The mower's control console is screwed to a sloping plastic cover, and water must not creep in between them. Measure from the middle of the console's lower edge.

The console's foot is a rim 64 mm high and 160 mm wide, with 6 mm corners and walls 2.5 mm thick. Four screw bosses, 6.9 mm across, stand 2 mm beyond the rim and rest on the cover. They are at 10 and 54 mm up and 71 mm to either side. Inside the rim, the cover has openings for cables and a switch: 24 mm across at 42 up and 49 to the right, 12 mm at 16 up and 49 to the right, and 16 mm at 32 up and 20 to the left. These must stay clear. The cover's surface is moulded, not machined.

The bosses fix the gap at 2 mm, so the gasket only has to fill it. Closed-cell foam, 3 mm thick, is squeezed by a third. That makes up for an uneven moulded face without straining the screws.

It is a flat frame with the console's own outline, cut from sheet on a steel-rule die, which costs little and needs no mould.

The window is 50 × 128 mm and leaves all three openings clear. Along the long sides the frame is 7 mm wide, so the 2.5 mm rim lands on it even if it is laid a little askew. At the ends it is 16 mm wide, to go round the bosses. Their holes are 7.2 mm, 0.3 mm over the bosses, so the bosses also hold the gasket in place during assembly.

The model, in CadQuery:

```python
"""Console gasket."""

import cadquery as cq

CONSOLE_SIZE = (64, 160, 12)
CONSOLE_CORNER = 6
GASKET_FREE = 3
CONSOLE_SCREWS = [(x, y) for x in (10, 54) for y in (-71, 71)]
GASKET_WINDOW, GASKET_HOLE = (CONSOLE_SIZE[0] - 14, CONSOLE_SIZE[1] - 32, 3), 7.2

long, wide, _ = CONSOLE_SIZE
window_long, window_wide, window_corner = GASKET_WINDOW

window = (
    cq.Workplane("XY")
    .center(long / 2, 0)
    .rect(window_long, window_wide)
    .extrude(GASKET_FREE)
    .edges("|Z")
    .fillet(window_corner)
)

gasket = (
    cq.Workplane("XY")
    .center(long / 2, 0)
    .rect(long, wide)
    .extrude(GASKET_FREE)
    .edges("|Z")
    .fillet(CONSOLE_CORNER)
    .cut(window)
)

screw_holes = (
    cq.Workplane("XY")
    .pushPoints(CONSOLE_SCREWS)
    .circle(GASKET_HOLE / 2)
    .extrude(GASKET_FREE)
)

result = gasket.cut(screw_holes)
```
